Four identical idler gears pass drive between the track wheels of a pool cleaner. They run in pool water with no other lubricant.

Datum: the face of the thrust ring on the tub, which spans radii 11.4 to 13.2 mm.
- Post: fixed, tapering from 10.3 mm diameter at the datum to 10.0 mm at 11.7 mm out.
- A cover's face, 14 mm across, stands 11.9 mm out and keeps the gear on.
- Mating gears, module 2, 20° pressure angle: a wheel of 46 teeth at 74 mm or 40 teeth at 68 mm, and an idler of 31 teeth at 59 mm. Their teeth cover at least 0.2 to 10.6 mm from the datum.
- All those teeth have 0.7° of draft and get thinner away from the tub.
- Tooth force: up to 141 N, in both directions. Speed: 64 rpm.
- Quantity: 200,000 a year.

All three centre distances give 28 teeth. Acetal suits a gear that runs wet on a plastic post, and at this number it is moulded.

Moulded teeth need draft. The neighbours' teeth thin outwards, so these thin inwards by the same 0.7°, and each mesh bears across the face instead of at one edge. With 10.4 mm of face the tooth stress is about 141/(10.4 × 2 × 0.35) = 19 N/mm², well below acetal's yield.

The bore tapers with the post and leaves about 0.3 mm of play. An inner ring of 12.3 mm mean radius bears on the tub's thrust ring, and the hub bears on the cover. The gear is 11.5 mm long in an 11.9 mm space, so it floats by 0.4 mm. Pockets on both faces leave a central 2.4 mm web and a 2.2 mm rim under the teeth, so it shrinks evenly. The ring's outer end touches nothing, so the gate's mark goes there.

The part in CadQuery (millimetres):

```python
"""Wheel gear. Drafted against the track wheels and the idler of 31 teeth, so that each mesh bears across its whole face."""

from math import acos, cos, pi, radians, sin, tan
import cadquery as cq

THIN = 2.4  # the web
FINE = 0.7  # draft of the teeth and the hub
MODULE, BACKLASH = 2, 0.3
GEAR_TEETH = 28
GEAR_W = 10.4
GEAR_HUB = 11.5
GEAR_RING_R, GEAR_RING_W = 12.3, 1.8  # the gears' inner ring
STUD_D = 10


def lean(height, angle=FINE):
    return height * tan(radians(angle))


def turned(*corners):
    """A body of revolution about Z through corners (radius, z)."""
    return cq.Workplane("XZ").polyline(corners).close().revolve(360, (0, 0, 0), (0, 1, 0))


def teeth(module, count, z, inset=0.0):
    """A 20 degree involute outline at height z with a tooth on +x."""
    pitch_r = module * count / 2
    base = pitch_r * cos(radians(20))
    tip, root = pitch_r + module - inset, pitch_r - module * 1.25 - inset

    def flank(radius, k, side):
        pressure = acos(min(base / radius, 1))
        half = (pi * module - BACKLASH) / (4 * pitch_r) + tan(radians(20)) - radians(20) - tan(pressure) + pressure - inset / radius
        angle = 2 * pi * k / count + side * half
        return radius * cos(angle), radius * sin(angle)

    profile = cq.Workplane("XY", origin=(0, 0, z)).moveTo(*flank(root, 0, -1))
    for k in range(count):
        profile = (
            profile.threePointArc(flank(pitch_r, k, -1), flank(tip, k, -1))
            .lineTo(*flank(tip, k, 1))
            .threePointArc(flank(pitch_r, k, 1), flank(root, k, 1))
            .lineTo(*flank(root, k + 1, -1))
        )
    return profile.close().val()


def toothed(module, count, root, tip):
    """Teeth from z = root to z = tip, true at mid face and drafted towards tip."""
    inset = lean(abs(tip - root)) / 2
    sections = [teeth(module, count, tip, inset), teeth(module, count, root, -inset)]
    return cq.Workplane(obj=cq.Solid.makeLoft(sections, True))


rim_r, web, hub_r = MODULE * (GEAR_TEETH / 2 - 1.25) - 2.2, (GEAR_W - THIN) / 2, STUD_D / 2 + 2.6
ring_in, ring_out = GEAR_RING_R - GEAR_RING_W / 2, GEAR_RING_R + GEAR_RING_W / 2

wheel = toothed(MODULE, GEAR_TEETH, GEAR_W, 0)
for face, floor_z, floor in ((0, web, ">Z"), (GEAR_W, GEAR_W - web, "<Z")):
    for inner, outer in ((hub_r, ring_in), (ring_out, rim_r)):
        pocket = turned((inner, face), (outer, face), (outer - 0.15, floor_z), (inner + 0.15, floor_z))
        wheel = wheel.cut(pocket.faces(floor).edges().fillet(0.5))

hub_tip_r = hub_r - 0.025
wheel = wheel.union(turned((0, GEAR_HUB), (hub_tip_r, GEAR_HUB), (hub_tip_r + lean(GEAR_HUB - GEAR_W), GEAR_W), (0, GEAR_W)))
wheel = wheel.union(turned((ring_in, GEAR_W), (ring_out, GEAR_W), (ring_out - 0.02, GEAR_HUB), (ring_in + 0.02, GEAR_HUB)))  # this end of the ring runs free and takes the gate
wheel = wheel.cut(turned((0, 0), (STUD_D / 2 + 0.8, 0), (STUD_D / 2 + 0.28, 0.5), (STUD_D / 2 + 0.14, GEAR_HUB), (0, GEAR_HUB)))

result = wheel
```
